In a rail cart's gear unit, this shaft takes 17 N m at up to 1,500 rpm from a motor coupling and drives the first gear, which has 82 teeth of module 1.25 with a left-hand helix of 10.8°, is 20 mm wide and runs 63 mm away; the reduction is 4.82. Measured from the housing's joint, negative toward the motor, that gear is centred at −42, bearings of 17 × 40 × 12 start at 58 on both sides, a loose spacer of 17.1 × 22 × 4 lies against the inner side of the motor-side one, a 17 mm lip seal runs from −79 to −86, and the coupling hub, 14 mm bore, 30 long, with a 5 × 5 × 25 key, ends at −138 and must slide on by hand. We need 120 a year, running in oil inside the housing.

A ratio of 4.82 against 82 teeth means a 17-tooth pinion, whose root is only 18.5 mm across. Bored to fit a 17 mm shaft it would have less than 1 mm of wall, so I cut the teeth, with a right-hand helix, in the shaft itself.

It is turned from 26 mm bar in 16MnCr5, hobbed, carburised, and ground on its seats. Beside the pinion the shaft drops to 18 mm for 20 mm, just under the tooth root, so the hob can run out. The pinion is 24 mm wide, 2 more than its gear at each side. Beyond the run-out a 22 mm section forms the shoulder for the far bearing; the near one bears on the pinion's end through the spacer.

At the coupling, 17 N m on 14 mm gives 32 MPa of plain torsion. That end is 0.02 undersize so the hub slides on, and the seal's track is 0.08 undersize so the bearing passes over it.

The model, in build123d:

```python
"""Input shaft."""

from collections import namedtuple
from math import acos, atan, cos, degrees, pi, radians, sin, tan
from build123d import *

Key = namedtuple("Key", "w h depth length corner", defaults=[0])  # DIN 6885 A; with a corner radius for its seat, it has square ends
Bearing = namedtuple("Bearing", "d outer w")
BEARING_FIT = 0.012
HUB_SLIP = 0.02
TRACK_UNDER = 0.08
Stage = namedtuple("Stage", "module pinion gear centres mid width hand")  # hand of the pinion: 1 right, -1 left
FIRST, SECOND, THIRD = Stage(1.25, 17, 82, 63, -42, 20, 1), Stage(2, 17, 53, 72, -11, 30, -1), Stage(2.5, 17, 66, 106, 31, 42, 1)
PINION_EXTRA, PRESSURE_ANGLE = 4, 20
THINNING = 0.08  # modules off each tooth: the flanks stay unground, and this backlash takes up what the quench moves
INPUT_BEARING = Bearing(17, 40, 12)
OUTPUT_SEAL, INPUT_SEAL = Bearing(95, 120, 12), Bearing(17, 30, 7)  # DIN 3760
OUTPUT_LEAD = (2.5, 6)
FIRST_BORE = 24
SECOND_BORE = 28
OUTPUT_BORE = 110
INPUT_END_D = 14
KEY_END_PLAY = 0.2
FIRST_KEY, SECOND_KEY, OUTPUT_KEY, INPUT_KEY = Key(8, 7, 4, 18), Key(8, 7, 4, 25), Key(28, 10, 6.9, 40, 4), Key(5, 5, 3, 25)
SPACER_D = {"input": 22, "second": 28, "third": 33, "output": 102}
CASE_IN = 58
CASE_PAD = 92
BELL_L = 114
MOTOR_SHAFT_L = 50
JAW_HUB_L = 30
JAW_GAP = 18
MOTOR_Z = -CASE_PAD - BELL_L
INPUT_END_Z = MOTOR_Z + MOTOR_SHAFT_L + JAW_GAP


def outline(points, plane=Plane.XY):
    """A polygon; a third number on a corner rounds it."""
    with BuildSketch(plane) as sketch:
        Polygon(*[p[:2] for p in points], align=None)
        for p in points:
            if len(p) > 2:
                fillet(sketch.vertices().sort_by_distance((*p[:2], 0))[0], p[2])
    return sketch.sketch


def section(points):
    """Half the section of a round piece, as (radius, z)."""
    return outline(points, Plane.XZ)


def polar(radius, angle, at=(0, 0)):
    return at[0] + radius * cos(radians(angle)), at[1] + radius * sin(radians(angle))


def shaft_points(start, steps, edge, leads={}):
    """A shaft's outline from (diameter, end) steps, with a chamfer on each outer corner, or the taper (radial, axial) that leads gives a diameter."""
    sizes, points = [0, *(d for d, _ in steps), 0], [(0, start)]
    for k, (d, end) in enumerate(steps):
        radial, axial = leads.get(d, (edge, edge))
        rise, fall = (min(radial, (d - other) / 2) for other in (sizes[k], sizes[k + 2]))
        points += [(d / 2 - rise, start), (d / 2, start + rise * axial / radial)] if rise > 0 else [(d / 2, start)]
        points += [(d / 2, end - fall * axial / radial), (d / 2 - fall, end)] if fall > 0 else [(d / 2, end)]
        start = end
    return [p for p, q in zip(points, points[1:] + [None]) if q is None or abs(p[0] - q[0]) + abs(p[1] - q[1]) > 1e-6] + [(0, start)]


def keyseat(key, d, z):
    """The pocket for a key in a shaft of diameter d, on its +X side."""
    with BuildPart() as pocket:
        with BuildSketch(Plane.YZ.offset(d / 2 - key.depth)):
            with Locations((0, z)):
                if key.corner:
                    RectangleRounded(key.w, key.length + 2 * key.corner, key.corner)
                else:
                    SlotOverall(key.length, key.w, rotation=90)
        extrude(amount=key.h)
    return pocket.part


def helix_angle(stage):
    return degrees(acos(stage.module * (stage.pinion + stage.gear) / 2 / stage.centres))


Toothing = namedtuple("Toothing", "module count helix z0 z1 pitch_r tip_r twist")


def toothing(stage, pinion):
    """The gear and the pinion on one shaft have the same hand, so that their thrusts oppose: at the motor's rated 9.5 N m, 750 N are left on the third shaft, and 460 N on the second."""
    count, width = (stage.pinion, stage.width + PINION_EXTRA) if pinion else (stage.gear, stage.width)
    helix = helix_angle(stage) * (stage.hand if pinion else -stage.hand)
    r = stage.module * count / 2 / cos(radians(helix))
    return Toothing(stage.module, count, helix, stage.mid - width / 2, stage.mid + width / 2, r, r + stage.module, degrees(width * tan(radians(helix)) / r))


PINIONS = [toothing(stage, True) for stage in (FIRST, SECOND, THIRD)]
GEARS = [toothing(stage, False) for stage in (FIRST, SECOND, THIRD)]


def teeth(t):
    """A helical involute wheel, with a tooth on +X at its lower face."""
    pressure = atan(tan(radians(PRESSURE_ANGLE)) / cos(radians(t.helix)))
    base, root = t.pitch_r * cos(pressure), t.tip_r - 2.25 * t.module
    radii = [root + (t.tip_r - root) * k / 5 for k in range(6)]

    def half(r):
        angle = acos(min(base / r, 1))
        return degrees(pi / 2 / t.count - THINNING * t.module / 2 / t.pitch_r + tan(pressure) - pressure - tan(angle) + angle)

    with BuildSketch(Plane.XY.offset(t.z0)) as sketch:
        with BuildLine():
            for k in range(t.count):
                a, step = 360 * k / t.count, 360 / t.count
                Spline([polar(r, a - half(r)) for r in radii])
                ThreePointArc(*[polar(t.tip_r, a + side * half(t.tip_r)) for side in (-1, 0, 1)])
                Spline([polar(r, a + half(r)) for r in reversed(radii)])
                ThreePointArc(polar(root, a + half(root)), polar(root, a + step / 2), polar(root, a + step - half(root)))
        make_face()
    return Solid.extrude_linear_with_rotation(sketch.sketch.face(), (0, 0, t.z0), (0, 0, t.z1 - t.z0), t.twist)


SHAFT_EDGE = 0.5
INPUT_TRACK, OUTPUT_TRACK = INPUT_SEAL.d - TRACK_UNDER, OUTPUT_SEAL.d - TRACK_UNDER
SEAL_LEADS = {INPUT_TRACK: (2, 4), OUTPUT_TRACK: OUTPUT_LEAD}
INPUT_SHAFT = (INPUT_END_Z, [(INPUT_END_D - HUB_SLIP, INPUT_END_Z + JAW_HUB_L), (INPUT_TRACK, -CASE_IN - INPUT_BEARING.w - 1), (INPUT_BEARING.d + BEARING_FIT, PINIONS[0].z0),
                             (18, PINIONS[0].z1 + 20), (SPACER_D["input"], CASE_IN), (INPUT_BEARING.d + BEARING_FIT, CASE_IN + INPUT_BEARING.w)])
SHAFT_KEYS = [(INPUT_KEY, INPUT_END_D, INPUT_END_Z + JAW_HUB_L / 2), (FIRST_KEY, FIRST_BORE, FIRST.mid), (SECOND_KEY, SECOND_BORE, SECOND.mid),
              (OUTPUT_KEY, OUTPUT_BORE, GEARS[2].z1 - KEY_END_PLAY - OUTPUT_KEY.length / 2)]
shaft = INPUT_SHAFT
pinion = PINIONS[0]
key = SHAFT_KEYS[0]

with BuildPart() as part:
    revolve(section(shaft_points(*shaft, SHAFT_EDGE, SEAL_LEADS)), Axis.Z)
    add(keyseat(*key), mode=Mode.SUBTRACT)
    add(teeth(pinion))

result = part.part
```
